When a router's cutting head accelerates across the bed, it pushes the tops of the legs sideways. Each pair of legs needs a tie low down to stop it from racking.

- Legs: steel tubes, inner faces 1,100 mm apart. The tie is welded between them with its middle 300 mm above the floor; the legs' lower ends are at 30 mm, and the side beams welded on top of them reach up to 705 mm.
- Side load: 2.8 kN, the head drive's peak, all on one pair when the gantry stands over it.
- An 80 mm square vacuum pipe of about 45 kg lies along the bed on top of the middle and rear ties, its underside 350 mm above the floor.
- The front tie also holds the front cover by two M6 screws, 300 mm either side of the middle, at the tie's mid-height.
- Three per machine, 600 a year, preferably all alike.

Each leg of the pair takes half the push, 1,400 N. Even if the tie alone held the legs upright, with no help from the frame above, that push at the top of the side beams, 705 mm above the floor, would make 990 N m at each end of the tie. A 100 × 100 × 6 tube in S235, with a section modulus of 62.3 cm³, would then see 16 MPa. Strength is no issue; the tie is there for stiffness, and a deep closed section with its whole end welded to the leg gives a stiff corner.

At 100 mm high and centred at 300, its top lies at 350 mm, just where the vacuum pipe needs its seat.

The tube is sawn square to 1,100 mm. Two M6 threads go into one wall, 300 mm either side of the middle. Only the front tie uses them, but drilling all three in the same jig keeps them one piece, and nobody can weld the wrong one in.

The part in build123d (millimetres):

```python
"""Leg tie. The origin is at the middle of the tube, 300 mm above the floor; x runs across the bed, and -y faces the front."""

from build123d import *

def both(size):
    return (-size, size)


def grid(us, vs):
    return [(u, v) for u in us for v in vs]


WALL = 8
BED_X = 700
LEG_X = (550, BED_X)
TUBE = 100
TUBE_WALL = 6
CROSS_Z = 635
TIE_Z = 300
FRONT_BOLTS = [*grid(both(370), [CROSS_Z]), *grid(both(300), [TIE_Z])]
CUT = Mode.SUBTRACT
ACROSS = {"x": Plane.YZ, "y": Plane.XZ, "z": Plane.XY}
ALONG = {"x": Vector(1, 0, 0), "y": Vector(0, 1, 0), "z": Vector(0, 0, 1)}
BELOW = (Align.CENTER, Align.CENTER, Align.MAX)


def on(face, level, spots):
    """Places on the face "+x", "-y"... at that level: z points out of it, and on upright faces y points up."""
    out = ALONG[face[1]] * (1 if face[0] == "+" else -1)
    right = ALONG["x"] if face[1] == "z" else ALONG["z"].cross(out)
    return [Location(Plane(ACROSS[face[1]].from_local_coords(spot) + ALONG[face[1]] * level, right, out)) for spot in spots]


def outline(points):
    """A sketch through corners (u, v) or (u, v, radius)."""
    with BuildSketch() as sketch:
        with BuildLine():
            Polyline(*[p[:2] for p in points], close=True)
        make_face()
        for p in points:
            if len(p) > 2 and p[2]:
                fillet(sketch.vertices().sort_by_distance(p[:2])[0], p[2])
    return sketch.sketch


def pad(axis, span, sketch, mode=Mode.ADD):
    extrude(Pos(ALONG[axis] * min(span)) * (ACROSS[axis] * sketch), abs(span[1] - span[0]), dir=ALONG[axis], mode=mode)


def prism(axis, span, points, mode=Mode.ADD):
    pad(axis, span, outline(points), mode)


def bar(axis, span, u, v, radius=0, mode=Mode.ADD):
    prism(axis, span, [(u[0], v[0], radius), (u[1], v[0], radius), (u[1], v[1], radius), (u[0], v[1], radius)], mode)


def box_tube(axis, span, u, v, wall=WALL):
    """Cold-formed hollow section to EN 10219."""
    bar(axis, span, u, v, 2 * wall)
    bar(axis, span, (u[0] + wall, u[1] - wall), (v[0] + wall, v[1] - wall), wall, CUT)


def drill(places, diameter, depth):
    with Locations(*places):
        Cylinder(diameter / 2, depth, align=BELOW, mode=CUT)


def tap(places, size, depth=WALL):
    """A thread right through a wall."""
    drill(places, size, depth)


half = LEG_X[0]
threads = FRONT_BOLTS[2:]

with BuildPart() as tube:
    box_tube("x", both(half), both(TUBE / 2), both(TUBE / 2), TUBE_WALL)
    if threads:
        tap(on("-y", -TUBE / 2, [(x, 0) for x, z in threads]), 6)

result = tube.part
```
